A two-door laboratory freezer rolls on five bought castors whose top plates sit lower than the cabinet's underside. This part fills the gap at each castor and passes the load on.

- Gap: 16 mm between two flat, parallel faces.
- Below: a castor plate of 100 x 85 mm with four 9 mm holes on 80 x 60 mm centres.
- Above: two layers of floor steel, 1.6 to 2.8 mm in all, with the same holes, and over them a steel plate of 100 x 80 mm, tapped M8. The castor's bolts come up from below into that plate.
- Load: the full freezer weighs 647 kg. On an uneven floor one castor can take half: 647 x 9.81 / 2 = 3170 N.
- Room: a hinge plate stands 57 mm from the middle of the hole pattern, measured along its 80 mm side.
- Place: just above a floor that is mopped wet.
- Quantity: 7,500 a year.

The part has to hold a 16 mm gap under 3170 N while four M8 bolts pull through it, so I make it a solid block. It is sawn from flat bar of mild steel S235, drilled, and zinc plated against mop water.

At 100 x 80 mm it covers the whole tapped plate above. The bolts then squeeze steel against steel, and the thin floor sheet between is not dented by an edge. Less the holes, 7750 mm² carry the load: 3170 / 7750 = 0.4 MPa. Strength therefore doesn't call for a better steel.

The ends lie 50 mm from the middle of the pattern, 7 mm short of the hinge plate's limit.

The four holes are 9 mm, like those in the castor plate, which gives each M8 bolt 0.5 mm of play all round. Outside each hole 5.5 mm of steel remains.

CAD program (FreeCAD, mm):

```python
"""Castor spacer."""

import FreeCAD as App
import Part
from FreeCAD import Vector

BASE = 144
CASTOR_H = 128
CASTOR_HOLES = (80, 60)
PAD_L = 100
PAD_W = 80


def about(middle, size):
    return middle - size / 2, middle + size / 2


def corners(xs, ys):
    return [(xs[0], ys[0]), (xs[1], ys[0]), (xs[1], ys[1]), (xs[0], ys[1])]


def at(places, z, origin=Vector(0, 0, 0)):
    return [Vector(x, y, z) + origin for x, y in places]


def pattern(size):
    return corners(about(0, size[0]), about(0, size[1]))


length = PAD_L
width = PAD_W
t = BASE - CASTOR_H
d = 9
places = pattern(CASTOR_HOLES)

pad = Part.makeBox(length, width, t, Vector(-length / 2, -width / 2, 0))
holes = [Part.makeCylinder(d / 2, t + 2, p) for p in at(places, -1)]

result = pad.cut(holes)
Part.show(result)
```
